Three of these carry the circuit board behind a robot joint's motor, and above it a plastic guide that must sit centred on the motor. Take the outer face of the aluminium motor cover as zero. The cover is 3.5 mm thick, with a reamed 4 mm hole for each part. The board's underside lies at 15 mm; the board is 1.6 mm thick and has 4.05 mm holes. The guide rests on the board, with sockets 4 mm wide and 2 mm deep, and its M2.5 screws reach down to 13.6 mm. Loads are only the weight of board and wires. At 25,200 a year, each one must be quick to make and fit.

This post is a locating part more than a load-bearing one: its two ends pass the cover's position on to the guide. It is turned from brass C360, which cuts fast and takes a small thread cleanly.

The lower spigot is 4.03 mm across, so it presses into the reamed hole and needs no screw. It is 3.2 mm long and stays within the cover. The body is 6 mm across and 15 mm high, which, less a 0.2 mm chamfer, leaves a flat shoulder about 0.8 mm wide under the board.

The upper pilot, 3.97 mm across, passes through the board and enters the guide's socket. It ends at 18.3 mm, 0.3 short of the socket's floor, so the guide clamps the board and not the post. An M2.5 thread 6 mm deep takes the 4.7 mm of screw that reaches into it. Both ends are chamfered.

The model, in FreeCAD:

```python
"""Board post."""

import math
import FreeCAD as App
import Part
from FreeCAD import Vector

LID = 3.5
POST = 15
BOARD = 1.6
POST_PILOT = (4, 2)


def turned(points):
    """A solid of revolution about the z axis, from (radius, z) corners."""
    corners = [Vector(r, 0, z) for r, z in points]
    profile = Part.Face(Part.makePolygon(corners + corners[:1]))
    return profile.revolve(Vector(0, 0, 0), Vector(0, 0, 1), 360)


def chamfered(points):
    """The corners of a turned profile; a third number breaks that corner by so much."""
    out = []
    for before, (r, z, *size), after in zip(points[-1:] + points[:-1], points, points[1:] + points[:1]):
        for other in (before, after) if size else ():
            share = size[0] / math.dist((r, z), other[:2])
            out.append((r + (other[0] - r) * share, z + (other[1] - z) * share))
        if not size:
            out.append((r, z))
    return out


def rod(d, a, b):
    way = Vector(*b) - Vector(*a)
    return Part.makeCylinder(d / 2, way.Length, Vector(*a), way)


def drill(part, spots, d, z0, z1):
    """Holes along z in the part."""
    return part.cut([rod(d, (x, y, z0), (x, y, z1)) for x, y in spots])


POST_TOP = POST + BOARD + POST_PILOT[1] - 0.3


def board_post_profile():
    """Its pilot centres board and guide."""
    pilot = POST_PILOT[0] / 2 - 0.015
    return chamfered([(0, 0.3 - LID), (2.015, 0.3 - LID, 0.3), (2.015, 0), (3, 0), (3, POST, 0.2), (pilot, POST), (pilot, POST_TOP, 0.3), (0, POST_TOP)])


part = turned(board_post_profile())
part = drill(part, [(0, 0)], 2.5, POST_TOP, POST_TOP - 6)

result = part
Part.show(result)
```
